Four of these per cooler, 80,000 a year, pull it down on the M4 studs of a processor socket. A T30 bit (ISO 10664) turns each from above to 0.9 N m; springs below the socket then hold 250 N on it. The nut sits on an aluminium face round a 5.4 mm hole, inside a 10.1 mm cage. Hooks reach in to a 9 mm circle, 6.3 mm above that face. It must stay captive under them, yet lift at least 3.5 mm to ride over the stud's end. Parts of the cage stand 12.5 mm high beside it, and the bit must engage above them. PEEK isn't available.

Flange, barrel and six-lobe recess come out of one mould, so the nut is injection moulded in PPSU, a tough unfilled plastic.

The flange is 9.7 mm across, which lets it turn in the cage and still catch 0.35 mm under the hooks. At 2.5 mm thick it leaves 3.8 mm of lift. On the aluminium it bears with 250 / 42 = 6 MPa. The 8.4 mm barrel passes between the hooks and is 16.1 mm high, so the recess opens above the cage.

The recess is 4.3 mm deep with a conical lead-in. At 0.9 N m each lobe takes about 62 N on 0.78 x 3.4 mm, or 23 MPa. The same torque can pull about 0.9 / (0.2 × 0.004) = 1,125 N in the thread. Over 8 mm of full thread, which fills about 7/8 of each pitch at the stud's 4 mm diameter, that is 1,125 / (π × 4 × 8 × 0.875) = 13 MPa in shear.

The 3.3 mm tap drill runs right through into the recess and takes the moulding gate away with it. Barrel and recess have 0.6° draft.

CAD program (CadQuery, mm):

```python
"""Nut."""

from math import cos, radians, sin, tan
import cadquery as cq

NUT_D, NUT_H, FLANGE_D, FLANGE_T, FLANGE_CHAMFER, MOULD_DRAFT = 8.4, 16.1, 9.7, 2.5, 0.3, 0.6
LOBE_D, LOBE_ROOT_D, LOBE_DEPTH, LOBE_MOUTH = 5.6, 4.05, 4.3, 6.9
THREAD_D = 4
THREAD_L = 8.4
THREAD_MOUTH = 4.8
CORE_D = 3.3


def revolved(points):
    """A solid turned about Z from the profile points (radius, z)."""
    return cq.Workplane("XZ").polyline(points).close().revolve(360, (0, 0, 0), (0, 1, 0))


def lobes(z, grow):
    """The six-lobed outline of the recess at height z."""
    tip, root = LOBE_D / 2 + grow, LOBE_ROOT_D / 2 + grow
    radii = [0.63 * tip + 0.37 * root, tip, 0.63 * tip + 0.37 * root, root]
    points = [
        (r * cos(radians(60 * k + a)), r * sin(radians(60 * k + a)))
        for k in range(7)
        for r, a in zip(radii, (-10, 0, 10, 30))
    ]
    sketch = cq.Workplane("XY", origin=(0, 0, z)).moveTo(*points[0])
    for i in range(0, 24, 2):
        sketch = sketch.threePointArc(points[i + 1], points[i + 2])
    return sketch.close().val()


slope = tan(radians(MOULD_DRAFT))
nut = revolved([
    (0, 0),
    (FLANGE_D / 2 - FLANGE_CHAMFER, 0),
    (FLANGE_D / 2, FLANGE_CHAMFER),
    (FLANGE_D / 2, FLANGE_T),
    (NUT_D / 2 - FLANGE_T * slope, FLANGE_T),
    (NUT_D / 2 - NUT_H * slope, NUT_H),
    (0, NUT_H),
])
nut = nut.faces(">Z").edges().fillet(0.3)

recess = cq.Solid.makeLoft([
    lobes(NUT_H, LOBE_DEPTH * slope / 2),
    lobes(NUT_H - LOBE_DEPTH, -LOBE_DEPTH * slope / 2),
])
nut = nut.cut(cq.Workplane(obj=recess))

# lead-in for the bit
lead_in = revolved([(0, NUT_H - 0.9), (LOBE_ROOT_D / 2 - 0.2, NUT_H - 0.9), (LOBE_MOUTH / 2, NUT_H), (0, NUT_H)])
nut = nut.cut(lead_in)

core, thread, mouth = CORE_D / 2, THREAD_D / 2, THREAD_MOUTH / 2
drilled = [(mouth, 0), (thread, mouth - thread), (thread, THREAD_L), (core, THREAD_L), (core, NUT_H), (0, NUT_H)]
# the tap drill goes through the web under the recess and takes the gate with it
nut = nut.cut(revolved([(0, 0), *drilled]))

result = nut
```
